Petrol tanks are loaded through the top of a drone's pod, and this lid closes the opening. From the middle of the opening's front edge, the opening runs 336 mm aft. It is 277 mm wide for the first 230 mm, then tapers to 241 mm, with 30 mm corners. The pod's skin is 1.3 mm thick; its crown drops about 15 mm from the middle to the sides in front, and about 30 mm at the rear corners. A foam seal, 8 mm wide, is stuck inside the lid 1.5 mm from its edge, with a strip across the lid 255 mm aft, over the wall that parts the tanks from the ignition; a ledge under both presses it up. A tongue 160 mm long, bonded inside the lid's front edge, hooks under the ledge. Four latch keepers are riveted on: two at the front edge, 95 mm each side, and two at the sides, 314 mm aft. Fuel vapour and rain reach it. Build rate: 60 a year.

Nylon stands petrol, and sintering needs no tool for 60 lids a year, so the lid is printed in PA12 and painted.

It carries on the pod's double curve, so the outside runs through without a step. The wall is 1.3 mm, as thick as the pod's skin, which puts the lid's inner face level with the skin's and lets one ledge serve both. The curve also stiffens a wall this thin.

The outline stays 0.5 mm inside the opening all round. Each keeper has two 2.6 mm rivet holes, 13 mm apart and about 14 mm in from the edge, so the rivets land inboard of the seal, all but the aft one of each side keeper. There the corner's curve leaves only about 8 mm, and the rivet's tail, 4.4 mm across, would stand in the foam from about 5.8 mm in. So before these two rivets are set, the seal is cut back round their holes to the outer 4 mm of its 8 mm width, which ends 5.5 mm in. How evenly so thin a lid presses on its seal between the latches is still to be tested.

CAD program (build123d, mm):

```python
"""Rear hatch. x points aft, y to the right and z up; the middle of the opening's front edge lies at x = 9.5, y = 0, z = about 494."""

import math
from bisect import bisect
from functools import cache
from itertools import accumulate
from build123d import *

WING_Z = 431
ROOT_NOSE = -177
NOSE_X, NOSE_Z, TAIL_X = -1045, 306, 450
POD_WALL = 1.3
BOND, FILL = 0.1, 0.19          # glue under latches and keepers: the nose hatch's; this lid's
POD = [(NOSE_X, 9, 314, 299, 9, 0, 0, 0), (-1038, 23, 327, 292, 23, 0, 0, 0), (-1020, 45, 351, 282, 45, 0, 0, 0), (-988, 71, 383, 271, 71, 0, 0, 0),
       (-920, 104, 434, 255, 104, 0, 0, 0), (-840, 126, 473, 243, 126, 0, 0, 0), (-745, 141, 499, 235, 141, 0, 0, 0), (-650, 148, 508, 231, 148, 0, 0, 0),
       (-530, 151, 505, 230, 151, 0, 0, 0), (-400, 152, 494, 230, 152, 0, 0, 0), (-290, 158, 488, 230, 151, 2, 2, 0.2), (-220, 180, 488, 230, 150, 6, 5, 0.6),
       (-181, 216, 489, 230, 150, 12, 11, 0.9), (-159, 250, 490, 230, 150, 20, 17, 1), (-110, 262, 492, 230, 150, 33, 24, 1), (-30, 262, 494, 230, 150, 39, 24, 1),
       (60, 262, 493, 231, 150, 35, 18, 1), (150, 262, 489, 236, 148, 25, 10, 1), (230, 262, 485, 248, 143, 11, 5, 1), (266, 254, 483, 255, 140, 5, 4.5, 1),
       (286, 216, 482, 260, 137, 4.5, 4.5, 0.9), (305, 172, 481, 265, 134, 4, 4, 0.6), (345, 134, 478, 277, 126, 2, 2, 0.2), (400, 114, 473, 296, 114, 0, 0, 0),
       (432, 101, 468, 311, 101, 0, 0, 0), (TAIL_X, 88, 461, 324, 88, 0, 0, 0), (465, 74, 454, 338, 74, 0, 0, 0)]
POD_SLOPE = math.degrees(math.atan2(WING_Z - NOSE_Z, ROOT_NOSE - NOSE_X))
CHINE = Pos(ROOT_NOSE, 0, WING_Z) * Rot(0, -POD_SLOPE, 0)           # the sloping part of the parting
HATCH_UP = 22
HATCH_REAR = (-46, 420)
HATCH = CHINE * Pos(0, 0, HATCH_UP)
REAR_HATCH = (10, 240, 345, 138, 120, 30)                           # from, knee, to, half width in front and behind, corner
LATCH_X, LATCH_Y = {"nose": -720, "rear": 324}, {"nose": 50, "rear": 95}
LATCH_BACK = 6
LATCH_REACH = 25
LATCH_PIN = (-6, 4.5)
KEEPER_RIVETS = (6.5, -4.5)
SIDES = {-1: "left", 1: "right"}
X, Y, Z = Vector(1, 0, 0), Vector(0, 1, 0), Vector(0, 0, 1)


def steady(rows, step):
    """Rows at even steps, on curves that pass through the given ones and never overshoot them."""
    runs = [math.hypot(b[0] - a[0], max(abs(v - u) for u, v in zip(a[1:4], b[1:4]))) for a, b in zip(rows, rows[1:])]
    rates = [[(v - u) / h for u, v in zip(a, b)] for a, b, h in zip(rows, rows[1:], runs)]
    slopes = [rates[0], *([2 * p * q / (p + q) if p * q > 0 else 0 for p, q in zip(a, b)] for a, b in zip(rates, rates[1:])), rates[-1]]
    out, count = [], round(sum(runs) / step)
    for i in range(count + 1):
        s, k = i * sum(runs) / count, 0
        while k < len(runs) - 1 and s > runs[k]:
            s, k = s - runs[k], k + 1
        t, h = s / runs[k], runs[k]
        out.append([(1 + 2 * t) * (1 - t) ** 2 * a + t * (1 - t) ** 2 * h * p + t * t * (3 - 2 * t) * b + t * t * (t - 1) * h * q
                    for a, b, p, q in zip(rows[k], rows[k + 1], slopes[k], slopes[k + 1])])
    return out


def spaced(line, count, first):
    """Points along a fine polyline, with its corners eased. The steps grow from the first."""
    run = [0, *accumulate((b - a).length for a, b in zip(line, line[1:]))]

    first = min(first, run[-1] / count)

    def spot(k):
        s = first * k + (run[-1] - first * count) * (k / count) ** 2
        i = bisect(run, s) - 1
        return line[i] + (line[i + 1] - line[i]) * ((s - run[i]) / (run[i + 1] - run[i]))
    return [line[0], *(sum((spot(k + e) for e in (-0.7, -0.35, 0, 0.35, 0.7)), Vector()) / 5 for k in range(1, count)), line[-1]]


def inset(grid, wall, up):
    """The same grid of points, moved inward square to the surface. The first and last rows stay flat."""
    def across(line, k):
        return line[min(k + 1, len(line) - 1)] - line[max(k - 1, 0)]
    normals = [[across(row, k).cross(across([r[k] for r in grid], i)).normalized() for k in range(len(row))] for i, row in enumerate(grid)]
    way = math.copysign(wall, normals[len(grid) // 2][len(grid[0]) // 2].dot(up))
    moved = [[p - n * way for p, n in zip(*pair)] for pair in zip(grid, normals)]
    for i in (0, -1):
        x = sum(p.X for p in moved[i]) / len(moved[i])
        moved[i] = [Vector(x, p.Y, p.Z) for p in moved[i]]
    return moved


def lofted(grid, down):
    """A solid under a grid of points: each row is a spline, closed beyond the parting."""
    wires = [Wire([Edge.make_spline(row, parameters=list(range(len(row)))), *Wire.make_polygon([row[-1], row[-1] + down, row[0] + down, row[0]], False).edges()]) for row in grid]
    return Solid.make_loft(wires)


def chine(x):
    """Height of the pod's parting: it climbs from the nose to the wing, then runs level."""
    return WING_Z - (WING_Z - NOSE_Z) * max(ROOT_NOSE - x, 0) / (ROOT_NOSE - NOSE_X)


@cache
def pod_grid(up):
    grid, past = [], 3
    for x, wide, top, belly, body, above, below, flare in steady(POD, 26):
        high, wing = (top - chine(x), above) if up > 0 else (chine(x) - belly, below)
        reach = min(wide, 215) if up > 0 else min(wide, body)
        line = []
        for k in range(161):
            y = wide * math.cos(k * math.pi / 320)
            u = min(y / reach, 1)
            if up > 0:
                hump = (1 - flare) * (math.sqrt(1 - 0.94 * u * u) - math.sqrt(0.06)) / (1 - math.sqrt(0.06)) + flare * (1 - u ** 2.4) ** 2
            else:
                hump = ((1 - 0.97 * u ** 3.6) ** 0.42 - 0.03 ** 0.42) / (1 - 0.03 ** 0.42)
            line.append(Vector(x, y, chine(x) + up * ((wing + past) * (1 - (y / wide) ** 12) ** 0.5 + (high - wing) * hump - past)))
        half = spaced(line, 12 if up > 0 else 16, 6)
        grid.append(half + [Vector(p.X, -p.Y, p.Z) for p in half[-2::-1]])
    return grid


@cache
def pod_body(up, wall=0):
    """The pod's top (1) or belly (-1) as a solid; with a wall, the room inside it."""
    return lofted(inset(pod_grid(up), wall, Vector(0, 0, up)) if wall else pod_grid(up), Vector(0, 0, -up * (8 if wall else 5)))


def rod(d, a, b):
    a, b = Vector(a), Vector(b)
    return Solid.make_cylinder(d / 2, (b - a).length, Plane(a, z_dir=b - a))


def facing(origin, z_dir, x_dir=None):
    return Location(Plane(origin, x_dir=x_dir, z_dir=z_dir))


def drawn(face, place, depth):
    """A face in x and y, set on a plane and drawn out along its normal."""
    return Solid.extrude(face, (0, 0, depth)).moved(Location(place))


def across(solid, plane, keep):
    """The section of a solid on a plane, in that plane's coordinates, inside the face keep."""
    return max((solid.moved(Location(plane).inverse()) & keep).faces(), key=lambda f: f.area)


def built(solids, less=()):
    with BuildPart() as part:
        for solid in solids:
            add(solid)
        for solid in less:
            add(solid, mode=Mode.SUBTRACT)
    return part.part


@cache
def pod_spot(up, origin, toward):
    """Where a line from outside meets the pod, and the outward normal there."""
    face = max(pod_body(up).faces(), key=lambda f: f.area if f.geom_type != GeomType.PLANE and len(f.edges()) == 4 and abs(f.center().Y) < 1 and up * (f.center().Z - chine(f.center().X)) > 20 else 0)
    point, normal = min(face.find_intersection_points(Axis(origin, toward)), key=lambda hit: (hit[0] - Vector(origin)).length)
    return point, normal if normal.dot(Vector(toward)) < 0 else -normal


def on_top(x, y=0):
    return pod_spot(1, (x, y, 700), (0, 0, -1))


def rear_hatch_outline(gap):
    start, knee, end, wide, narrow, radius = REAR_HATCH
    side = [(start - gap, wide + gap), (knee, wide + gap), (end + gap, narrow + gap)]
    face = Face(Wire.make_polygon([(x, -y) for x, y in side] + side[::-1]))
    return face.fillet_2d(radius + gap, face.vertices())


def crown_seam(name, y):
    """Where the seam that has the tongue crosses y: the point, the outward normal, and the way onto the hatch."""
    if name == "rear":
        return (*on_top(REAR_HATCH[0], y), X)
    centre = HATCH_REAR[0] - HATCH_REAR[1]
    over = (HATCH * Pos(centre + math.sqrt(HATCH_REAR[1] ** 2 - y ** 2), y, 200)).position
    return (*pod_spot(1, tuple(over), tuple(-axis_of(HATCH))), (HATCH * Pos(centre, 0, 200)).position - over)


def latch_spots(name):
    """The same for each latch of a hatch."""
    x, crown = LATCH_X[name], [crown_seam(name, s * LATCH_Y[name]) for s in SIDES]
    if name == "rear":
        _, knee, end, wide, narrow, _ = REAR_HATCH
        taper = (wide - narrow) / (end - knee)
        return crown + [(*on_top(x, s * (wide - taper * (x - knee))), Vector(-taper, -s, 0)) for s in SIDES]
    return [(*pod_spot(1, (x, 400 * s, chine(x) + HATCH_UP / math.cos(math.radians(POD_SLOPE))), (0, -s, 0)), axis_of(HATCH)) for s in SIDES] + crown


@cache
def latch_seats(name):
    """Where each latch and its keeper sit on the skin; their y points onto the hatch."""
    def seat(point, normal, onto):
        for _ in range(2):
            spot, normal = pod_spot(1, tuple(point + normal * 20), tuple(-normal))
        return facing(spot + normal * (BOND if name == "nose" else FILL), normal, onto.cross(normal))

    bases = [seat(point - normal.cross(onto.cross(normal)).normalized() * LATCH_BACK, normal, onto) for point, normal, onto in latch_spots(name)]
    return [(base, seat((base * Pos(0, LATCH_REACH, LATCH_PIN[1])).position, axis_of(base), axis_of(base, Y))) for base in bases]


def keeper_rivets(name):
    return [keeper * Pos(k * KEEPER_RIVETS[0], KEEPER_RIVETS[1], 0) for _, keeper in latch_seats(name) for k in SIDES]


def bores(d, places):
    return [rod(d, (0, 0, 1), (0, 0, -8)).moved(place) for place in places]


def pod_skin(up, limit):
    return built([pod_body(up) & limit], [pod_body(up, POD_WALL)])


@cache
def make_rear_hatch():
    """Round the aft hole of each side keeper, the seal is cut back to its outer 4 mm before riveting."""
    return built([pod_skin(1, drawn(rear_hatch_outline(0), Pos(0, 0, WING_Z + 4), 80))], bores(2.6, keeper_rivets("rear")))


def axis_of(place, way=Z):
    return (place * Pos(way)).position - place.position


result = make_rear_hatch()
```
